- Links a float to a rubber pad that shuts a bath's inlet nozzle from below.
- Datum: pivot, a fixed Ø3 steel pin. The lever lies level when shut and dips 7.3° when the bath is dry.
- Float: Ø40 hollow ball of 14 g, centre 110 from the pivot. Its M6 socket opens toward the pivot, 26 short of the centre, and is 11 deep.
- Nozzle: 14 from the pivot on the float's side, facing down, tip 5.5 above the pivot when level.
- Pad: rubber plug, Ø6.3 x 4, to be held by its own squeeze.
- The pivot's fork is 10.6 wide.
- Force at the pad: up to 1.4 N with the float under water.
- Always in chlorine or peroxide solution. 300 needed a year.

The 110 : 14 ratio multiplies the float's small lift by almost eight, so the lever itself must be light and must not corrode. PVC rod does both, and at 1.4 N strength is no issue.

It is turned to Ø10, which leaves 0.3 mm on each side in the fork. The shaft ends 84 mm from the pivot in an M6 stud 10 mm long, with a relief at its root so that the float seats against the shoulder. That puts the ball's centre at 110 mm. A 5 mm tail behind the pivot leaves material round the 3.2 mm hole, which turns freely on the pin.

The pad's pocket is Ø6, so the plug is squeezed by 0.3 mm and needs no glue. Its floor lies 1.5 mm above the pivot's axis. A 4 mm plug then ends at 5.5 mm, where the nozzle is, and 0.5 mm proud of the rod.

The model, in FreeCAD:

```python
"""Float lever. z runs from the pivot toward the float, which screws onto M6; -x is up when the lever lies level."""

import FreeCAD as App
import Part
from FreeCAD import Vector

LEVER_D, LEVER_TAIL, LEVER_ARM, LEVER_THREAD, LEVER_REACH = 10, 5, 84, 10, 14  # LEVER_REACH: from the pivot to the nozzle
FLOAT_PAD_D, FLOAT_PAD_H, FLOAT_PAD_TOP = 6, 4, 5.5  # its top: above the pivot
PIN_D = 3
REAR = Vector(0, 1, 0)
LEFT = Vector(-1, 0, 0)


def half_section(*points):
    """Half of a round piece, as (radius, z)."""
    corners = [Vector(r, 0, z) for r, z in points]
    return Part.Face(Part.makePolygon(corners + corners[:1]))


PAD_POCKET = Vector(FLOAT_PAD_H - FLOAT_PAD_TOP, 0, LEVER_REACH)  # in the float's lever

r, tip = LEVER_D / 2, LEVER_ARM + LEVER_THREAD
lever = half_section(
    (0, -LEVER_TAIL),
    (r - 0.5, -LEVER_TAIL),
    (r, 0.5 - LEVER_TAIL),
    (r, LEVER_ARM),
    (2.3, LEVER_ARM),
    (2.3, LEVER_ARM + 2),
    (3, LEVER_ARM + 2),
    (3, tip - 0.7),
    (2.3, tip),
    (0, tip),
).revolve(Vector(0, 0, 0), Vector(0, 0, 1), 360)
lever = lever.cut(Part.makeCylinder(PIN_D / 2 + 0.1, 2 * LEVER_D, REAR * -LEVER_D, REAR))
lever = lever.cut(Part.makeCylinder(FLOAT_PAD_D / 2, LEVER_D, PAD_POCKET, LEFT))

result = lever
Part.show(result)
```
